Three flat proximity switches, 30 x 16 x 10 mm with two M4 threads 16 mm apart along their length, must face the front of a lifting column and read steel flags on it from 3 mm away. The holder fixes to the front edge of a shelf beside the column, which has two M6 threads, 40 mm apart and 8 mm below the shelf's top; from the thread farther from the column, the switches' middles lie 195, 195 and 91 mm toward and across the column, and 17, 51 and 34 mm below the shelf's top. A plate on the column passes 18 mm in front of the shelf's edge, so holder and screw heads must stay within that. The load is only the switches and their cables, and 40 are made a year.

All three switches lie in the plane of the shelf's edge, so a flat strip does the job without a bend. It is laser-cut from 6 mm S235, 240 x 62 mm. The length reaches from 15 mm behind the first screw to 15 mm past the outer switches. The height holds the lowest switch with 3 mm to spare.

The strip stands free for about 160 mm beyond the shelf. Thinner sheet would also fit, but 6 mm keeps the switches steady at their small distance from the flags. With 2.2 mm button heads in front, it takes 8.2 of the 18 mm at the switches, and 12 mm at the heads of the M6 screws.

The switches sit on the back, toward the column, with screws from the front through 4.5 mm holes. The two fixing holes are 6.6 mm.

The part in CadQuery (millimetres):

```python
"""Sensor bar. The origin is its top right corner, level with the top of the shelf."""

import cadquery as cq

CLEAR = {4: 4.5, 5: 5.5, 6: 6.6, 8: 9, 10: 11, 12: 13.5, 16: 18}  # ISO 273 clearance holes
FACED_T = 16
Z_PINION_Z = 1755
WORM_HALF = 86
SHELF_T = FACED_T
SHELF_Z = Z_PINION_Z - WORM_HALF - SHELF_T
SENSOR_BAR, SENSOR_BAR_X1, SENSOR_BAR_SCREWS = (240, 62, 6), -860, (15, 55)
Z_SENSORS = ((-1070, 1652), (-1070, 1618), (-966, 1635))  # lower limit, upper limit, slow-down and home
FLAT_SENSOR = (30, 16, 10)

bar = (
    cq.Workplane("XY")
    .box(*SENSOR_BAR, centered=False)
    .translate((-SENSOR_BAR[0], -SENSOR_BAR[1], 0))
    .edges("|Z")
    .fillet(4)
    .faces(">Z")
    .workplane(origin=(0, 0, 0))
    .pushPoints([(-x, -SHELF_T / 2) for x in SENSOR_BAR_SCREWS])
    .hole(CLEAR[6])
    .faces(">Z")
    .workplane(origin=(0, 0, 0))
    .pushPoints(
        [
            (x - SENSOR_BAR_X1 + dx, z - SHELF_Z - SHELF_T)
            for x, z in Z_SENSORS
            for dx in (-FLAT_SENSOR[1] / 2, FLAT_SENSOR[1] / 2)
        ]
    )
    .hole(CLEAR[4])
)

result = bar
```
